Six planet gears go into each two-stage gearbox, three million a year. Each turns on a 0.65 mm plastic pin, 1.4 mm from the gearbox's axis, that stands 1.15 mm above a 1.1 mm thrust collar and has a 0.06 mm fillet at its root. It meshes with an acetal sun of 7 teeth, 0.8 mm at the root and 1.44 mm over the tips, and with a fixed nylon ring of 29 teeth, 4.26 mm at the tips and 4.8 mm at the root. Both are module 0.15, 20 degrees, with a profile shift of 0.375. A jam puts 2.6 N on the pin, and the fastest planets turn at up to 22,000 rpm on theirs. A push along the pins must never clamp the gear, and the air may be damp.

The tooth count follows from the neighbours: (29 − 7) / 2 = 11. PA6 is tough enough for shock on small teeth and pairs well with an acetal sun. The teeth are thinned by 0.025 mm for backlash, which also allows for swelling in damp air.

The gear is 1.94 mm over the tips, which leaves 0.03 mm to the roots of both sun and ring. It is 1.1 mm wide on a 1.15 mm pin, so the pin's end takes any push and the gear stays free.

The 0.7 mm bore has 0.05 mm play and leaves 0.3 mm of nylon under the tooth roots. Chamfers of 0.06 mm at both ends clear the pin's fillet, whichever way up the gear is dropped in. In a jam the bore sees about 2.6 / (0.65 × 1.0) = 4 MPa. Straight teeth and bore leave the mould along one pull.

CAD program (build123d, mm):

```python
"""Planet."""

from math import acos, cos, degrees, pi, radians, sin, tan
from build123d import *

MODULE = 0.15
PRESSURE_ANGLE = 20
BACKLASH = 0.025
ROOT_FILLET = 0.05
PLANET_TEETH = 11
PLANET_ROOT, PLANET_TIP = 1.3, 1.94
PLANET_W = 1.1
PLANET_BORE = 0.7
PIN_ROOT_R = 0.06
FROM_BASE = (Align.CENTER, Align.CENTER, Align.MIN)


def rod(d, z0, z1, mode=Mode.ADD):
    """A cylinder from z0 to z1, as a feature of the part being built."""
    with Locations((0, 0, z0)):
        Cylinder(d / 2, z1 - z0, align=FROM_BASE, mode=mode)


def polar(r, angle):
    return r * cos(angle), r * sin(angle)


def gear_outline(teeth, inner_d, outer_d, shift=0.0, thinning=0.0):
    """Involute spur teeth, the first on +x, with radial flanks under the base circle."""
    alpha = radians(PRESSURE_ANGLE)
    inner, outer, base = inner_d / 2, outer_d / 2, MODULE * teeth / 2 * cos(alpha)
    thickness = MODULE * (pi / 2 + 2 * shift * tan(alpha)) - thinning
    at_base = thickness / (MODULE * teeth) + tan(alpha) - alpha
    start, pitch = max(base, inner), 2 * pi / teeth
    radii = [start + (outer - start) * f for f in (0, 0.15, 0.4, 0.7, 1)]
    flank = [(r, at_base - tan(acos(base / r)) + acos(base / r)) for r in radii]
    foot, tip = flank[0][1], flank[-1][1]
    with BuildSketch() as outline:
        with BuildLine():
            for middle in (k * pitch for k in range(teeth)):
                for side in (-1, 1):
                    Spline([polar(r, middle + side * half) for r, half in flank])
                    if inner < base:
                        Line(polar(inner, middle + side * foot), polar(base, middle + side * foot))
                CenterArc((0, 0), outer, degrees(middle - tip), degrees(2 * tip))
                CenterArc((0, 0), inner, degrees(middle + foot), degrees(pitch - 2 * foot))
        make_face()
        if inner < base:
            fillet(outline.vertices().sort_by_distance((0, 0))[:2 * teeth], ROOT_FILLET)
    return outline.sketch


teeth = gear_outline(PLANET_TEETH, PLANET_ROOT, PLANET_TIP, thinning=BACKLASH)
with BuildPart() as planet:
    extrude(teeth, PLANET_W, dir=(0, 0, -1))
    rod(PLANET_BORE, -PLANET_W, 0, Mode.SUBTRACT)
    chamfer(planet.edges(Select.LAST).filter_by(GeomType.CIRCLE), PIN_ROOT_R)

result = planet.part
```
